- Separates a hot motor from its driver housing and holds the driver board, whose angle chip reads a magnet on the shaft.
- Datum: motor's rear face and axis; Z rearward, X right, Y up.
- Motor: 17.5 mm centring bore; 3.2 mm holes, 2.5 deep, at ±(25.3, −15.7); M2.5 threads at ±(15.2, 24.8). Its mounting screws pass the corners at (±23.57, ±23.57).
- Cover seats at Z 3, 52.2 mm octagon inside. A notch in its +Y wall, centred at X −8.9, 8.8 mm wide and 5 high, takes a tab on this part. Its M3 screws pass at (25.3, 15.7), (−15.7, 25.3), (−25.3, −15.7), (15.7, −25.3).
- Board underside at Z 8.8, 1.6 thick; 2.5 mm holes at (±17.5, ±13.8) and (±17.9, −8). Its socket drops onto 2 × 4 pins at (−1.6, −22.5), 6 mm deep.
- The shaft, 8 mm, turns through the middle.
- Plugs are pulled off the board by hand, about 40 N.
- Calibration must survive removal of the cover.
- 30,000 a year.

Calibration depends on where this part sits, so it is located and fixed without the cover. A 17.3 mm spigot centres it in the motor's bore, and two M2.5 screws hold it.

Two moulded diamond pins clock it. They are 3.1 mm across their lands, so each has 0.05 mm either way in its hole; at 29.8 mm from the axis that is 0.1°. Along the radius each floats at least 0.15 mm, which absorbs mould shrinkage.

Glass-filled PA6 is stiff and conducts heat poorly. The plate is 1.5 mm thick inside a 3 mm rim. Every feature lies along the axis, so a two-plate mould is enough.

- **Board:** four posts, 5.8 mm high, take tapping screws close to the plugs. Ribs tie them to lips inside the cover.
- **Pegs:** two stand 8 mm above the board's seat, 2 mm more than the socket's depth, so they guide the board before the pins enter.

The model, in CadQuery:

```python
"""Spacer. The heat barrier: its spigot centres it in the rear bell, two diamond pins clock it, and two screws of its own keep it there with the cover off.
It carries the board over the encoder magnet."""

import math
import cadquery as cq

MOTOR_AF = 56.4
DRIVER_AF = 57
RELIEF_AT = 18.5  # walls of the corner reliefs, from the axis
RELIEF_R = 6
EDGE_R = 2.5
SCREW_X, SCREW_Y = 25.3, 15.7
SPACER_L = 3
TIE_PLACES = [(sx * SCREW_X, sy * SCREW_Y) for sx in (1, -1) for sy in (1, -1)]
COVER_PLACES = [(SCREW_X, SCREW_Y), (-SCREW_Y, SCREW_X), (-SCREW_X, -SCREW_Y), (SCREW_Y, -SCREW_X)]
M3_CLEAR = 3.4
DRAFT_IN = 3
BELL_ROOM_R = 2
LEAD_IN = 0.3
REAR_BORE_D = 17.5
DOWEL_HOLE_D = 3.2
DOWEL_PLACES = [place for place in TIE_PLACES if place not in COVER_PLACES]
SPACER_SCREW_PLACES = [(side * 15.2, side * 24.8) for side in (1, -1)]
PHASE_AT = (-1.6, -22.5)
PHASE_WINDOW = (12, 5.9)
PHASE_ENTRY = 6
TAB_X, TAB_W, TAB_L, TAB_T = -8.9, 8.2, 2.7, 2.2
NICK_AT, NICK_W, NICK_DEEP = 7.6, 3.6, 0.5
SPACER_ROOM_AF, SPACER_PLATE_T, SPACER_BOSS_D = 53, 1.5, 7.8
SPIGOT_PLAY, SPIGOT_IN, SPIGOT_BORE = 0.2, 1, 14.4
SPACER_LIP_H, SPACER_LIP_T, SPACER_LIP_L, SPACER_LIP_PLAY = 1.2, 1.2, 8, 0.2
DOWEL_PLAY, DOWEL_W, DOWEL_LAND, DOWEL_L = 0.1, 2.2, 0.8, 2  # diamond pins: their lands clock the spacer, and each floats 0.15 to and from the axis
DOWEL_D = DOWEL_HOLE_D - DOWEL_PLAY  # across the lands
SPACER_SEAT_D, SPACER_SEAT_Z, SPACER_HOLE_D = 5, 1.4, 2.9
POST_X, POST_Y, POST_D, POST_H, POST_RIB_T = 17.5, 13.8, 4.6, 5.8, 1  # a screw at each end of both headers
BOARD_PILOT_D, BOARD_PILOT_DEEP = 1.8, 5.6
PEG_X, PEG_Y, PEG_D, PEG_DRAFT = 17.9, -8, 2.45, 0.5
PEG_H = PHASE_ENTRY + 2  # the pegs lead the board before its socket meets the pins
SCREW_POSTS = [(sx * POST_X, sy * POST_Y) for sx in (1, -1) for sy in (1, -1)]
PEG_POSTS = [(PEG_X, PEG_Y), (-PEG_X, PEG_Y)]
COVER_ROOM_AF = 52.2


def lean(height, degrees):
    return height * math.tan(math.radians(degrees))


def outline(across):
    """The square section with its four corner reliefs, which clear the mounting screws."""
    grown = (across - MOTOR_AF) / 2
    arm = 2 * (RELIEF_AT + grown)
    return (
        cq.Sketch()
        .rect(across, arm)
        .rect(arm, across)
        .clean()
        .vertices("not (<X or >X or <Y or >Y)")
        .fillet(RELIEF_R - grown)
        .reset()
        .vertices("<X or >X or <Y or >Y")
        .fillet(EDGE_R + grown)
        .reset()
    )


def octagon(across, radius):
    corner_r = across / 2 / math.cos(math.radians(22.5))
    return cq.Sketch().regularPolygon(corner_r, 8, 22.5).vertices().fillet(radius).reset()


def half_section(*points):
    """A section to revolve about Z, from (diameter, z) corners."""
    return cq.Workplane("XZ").polyline([(d / 2, z) for d, z in points]).close()


plate_z, spigot_d = SPACER_L - SPACER_PLATE_T, REAR_BORE_D - SPIGOT_PLAY
lip_at = COVER_ROOM_AF / 2 - SPACER_LIP_PLAY - SPACER_LIP_T / 2
land_y = math.sqrt(DOWEL_D ** 2 - DOWEL_LAND ** 2) / 2

diamond = (
    cq.Workplane("XY")
    .polyline([
        (DOWEL_W / 2, 0), (DOWEL_LAND / 2, land_y), (0, DOWEL_D), (-DOWEL_LAND / 2, land_y),
        (-DOWEL_W / 2, 0), (-DOWEL_LAND / 2, -land_y), (0, -DOWEL_D), (DOWEL_LAND / 2, -land_y),
    ])
    .close()
    .extrude(-DOWEL_L)
)
dowel = (
    cq.Workplane("XY")
    .circle(DOWEL_D / 2)
    .extrude(-DOWEL_L)
    .faces("<Z")
    .edges()
    .chamfer(LEAD_IN)
    .intersect(diamond)
)

# the plate and its rim, with the screw bosses left standing in the room below
boss = cq.Solid.makeCone(SPACER_BOSS_D / 2, SPACER_BOSS_D / 2 + lean(plate_z, 1), plate_z)
bosses = (
    cq.Workplane("XY")
    .pushPoints(COVER_PLACES + SPACER_SCREW_PLACES)
    .eachpoint(lambda loc: boss.moved(loc), True)
)
room = cq.Workplane("XY").placeSketch(octagon(SPACER_ROOM_AF, BELL_ROOM_R)).extrude(plate_z, taper=1).cut(bosses)
spacer = (
    cq.Workplane("XY", origin=(0, 0, SPACER_L))
    .workplane(invert=True)
    .placeSketch(outline(DRIVER_AF))
    .extrude(SPACER_L, taper=1)
    .cut(room)
)

# spigot
spigot = half_section(
    (0, -SPIGOT_IN), (spigot_d - 2 * LEAD_IN, -SPIGOT_IN), (spigot_d, LEAD_IN - SPIGOT_IN), (spigot_d, plate_z), (0, plate_z)
).revolve()
bore = half_section(
    (0, -SPIGOT_IN), (SPIGOT_BORE, -SPIGOT_IN), (SPIGOT_BORE - 0.2, SPACER_L), (0, SPACER_L)
).revolve()
spacer = spacer.union(spigot).cut(bore)

# nicks in the rim
nicks = (
    cq.Workplane("XY")
    .rarray(DRIVER_AF, 2 * NICK_AT, 2, 2)
    .rect(6, NICK_W)
    .rarray(2 * NICK_AT, DRIVER_AF, 2, 2)
    .rect(NICK_W, 6)
    .extrude(NICK_DEEP, taper=DRAFT_IN)
)
spacer = spacer.cut(nicks)

# tab
tab = (
    cq.Workplane("XY", origin=(TAB_X, (DRIVER_AF - TAB_T) / 2, SPACER_L))
    .rect(TAB_W, TAB_T)
    .extrude(TAB_L, taper=1)
)
spacer = spacer.union(tab)

# lips, each drawn with x along its diagonal
lip_in, lip_out = lip_at - SPACER_LIP_T / 2, lip_at + SPACER_LIP_T / 2
rib_end = math.sqrt(2) * (POST_X + POST_Y) - lip_at  # as far inside the post as the lip is outside it
for sx, sy in [(1, 1), (1, -1), (-1, 1), (-1, -1)]:  # a rib ties each post to its lip
    rib_y = sx * sy * (POST_Y - POST_X) / math.sqrt(2)
    lip = (
        cq.Workplane(cq.Plane(origin=(0, 0, SPACER_L), xDir=(sx, sy, 0), normal=(0, 0, 1)))
        .moveTo(lip_out, -SPACER_LIP_L / 2)
        .lineTo(lip_out, SPACER_LIP_L / 2)
        .lineTo(lip_in, SPACER_LIP_L / 2)
        .lineTo(lip_in, rib_y + POST_RIB_T / 2)
        .lineTo(rib_end, rib_y + POST_RIB_T / 2)
        .threePointArc((rib_end - POST_RIB_T / 2, rib_y), (rib_end, rib_y - POST_RIB_T / 2))
        .lineTo(lip_in, rib_y - POST_RIB_T / 2)
        .lineTo(lip_in, -SPACER_LIP_L / 2)
        .close()
        .extrude(SPACER_LIP_H, taper=DRAFT_IN)
    )
    spacer = spacer.union(lip)

# posts, with pilots for the board's screws and pegs to lead it
post = cq.Solid.makeCone(POST_D / 2 + lean(POST_H, 1), POST_D / 2, POST_H)
posts = (
    cq.Workplane("XY", origin=(0, 0, SPACER_L))
    .pushPoints(SCREW_POSTS + PEG_POSTS)
    .eachpoint(lambda loc: post.moved(loc), True)
)
pilots = (
    cq.Workplane("XY", origin=(0, 0, SPACER_L + POST_H))
    .pushPoints(SCREW_POSTS)
    .circle(BOARD_PILOT_D / 2)
    .extrude(-BOARD_PILOT_DEEP)
)
peg_lead = 2 * LEAD_IN
peg = half_section(
    (0, 0),
    (PEG_D, 0),
    (PEG_D - 2 * lean(PEG_H - peg_lead, PEG_DRAFT), PEG_H - peg_lead),
    (PEG_D - 2 * lean(PEG_H, PEG_DRAFT) - 2 * peg_lead, PEG_H),
    (0, PEG_H),
).revolve().val()
pegs = (
    cq.Workplane("XY", origin=(0, 0, SPACER_L + POST_H))
    .pushPoints(PEG_POSTS)
    .eachpoint(lambda loc: peg.moved(loc), True)
)
spacer = spacer.union(posts).cut(pilots).union(pegs)

# diamond pins
for x, y in DOWEL_PLACES:
    turn = math.degrees(math.atan2(y, x))
    spacer = spacer.union(dowel.rotate((0, 0, 0), (0, 0, 1), turn).translate((x, y, 0)))

# the spacer's own screws
spacer = (
    spacer.copyWorkplane(cq.Workplane("XY", origin=(0, 0, SPACER_L)))
    .pushPoints(SPACER_SCREW_PLACES)
    .cboreHole(SPACER_HOLE_D, SPACER_SEAT_D, SPACER_L - SPACER_SEAT_Z, SPACER_L)
)

# cores in the peg posts
core = cq.Solid.makeCone(1.15, 1, POST_H)
cores = (
    cq.Workplane("XY", origin=(0, 0, plate_z))
    .pushPoints(PEG_POSTS)
    .eachpoint(lambda loc: core.moved(loc), True)
)
cover_holes = cq.Workplane("XY").pushPoints(COVER_PLACES).circle(M3_CLEAR / 2).extrude(SPACER_L)
phase_window = (
    cq.Workplane("XY", origin=(*PHASE_AT, plate_z))
    .placeSketch(cq.Sketch().rect(*PHASE_WINDOW).vertices().fillet(1).reset())
    .extrude(SPACER_PLATE_T, taper=1)
)
spacer = spacer.cut(cores).cut(cover_holes).cut(phase_window)

result = spacer
```
